Between a regulator's screwed bonnet and its 0.1 mm steel diaphragm sits this piece, which passes the clamping force to the diaphragm's rim and keeps the turning bonnet off the thin sheet. The recess that holds both is 39.1 mm across and 1 mm deep, with a PTFE O-ring of 38 mm outside diameter in its floor; the bonnet's flat shoulder covers everything outside 29.5 mm and must clamp before it meets the recess's rim, and the diaphragm has a bead, 0.66 mm high and out to 33.8 mm, that flexes up by as much as 0.4 mm and must stay free, with flat clamping from 34 mm outward. Gas at 10.3 bar lifts with 1,170 N inside the O-ring; the piece itself stands in vented room air at -40 to 70 °C, and 3,000 are required per year.

The bonnet's shoulder reaches in to 29.5 mm, over the outer slope of the diaphragm's bead, so it cannot clamp the sheet directly. A plain ring of 316L, turned from tube and passivated, holds it off.

It is 1.5 mm thick. That leaves at least 0.84 mm between bead and shoulder, more than the 0.4 mm the bead can rise. Together with the diaphragm it stands 1.5 + 0.1 - 1 = 0.6 mm above the recess's rim, so the bonnet always tightens on the washer first.

The outside is 39 mm, to centre it in the recess. The bore is 32.8 mm, and its lower edge is rounded by 0.6 mm, so flat contact begins at 34 mm. A sharp edge there would crease the sheet where it bends at every stroke.

The flat face has 287 mm², and even the whole gas load of 1,170 N would put only 4 MPa on it.

The model, in build123d:

```python
"""Diaphragm washer."""

from build123d import *

RECESS_D = 39.1
DIAPHRAGM_D = RECESS_D - 0.1
CLAMP_D = 34
CLAMP_R = 0.6
WASHER_T = 1.5
UPWARD = (Align.CENTER, Align.CENTER, Align.MIN)


def rod(d, z0, z1, mode=Mode.ADD):
    """A cylinder about Z, from z0 up to z1."""
    with Locations((0, 0, z0)):
        Cylinder(d / 2, z1 - z0, align=UPWARD, mode=mode)


def ring(outer, bore, height):
    with BuildPart() as part:
        rod(outer, 0, height)
        Hole(bore / 2)
    return part.part


with BuildPart() as washer:
    add(ring(DIAPHRAGM_D, CLAMP_D - 2 * CLAMP_R, WASHER_T))
    fillet(washer.edges().group_by(Axis.Z)[0].sort_by(SortBy.RADIUS)[0], CLAMP_R)

result = washer.part
```
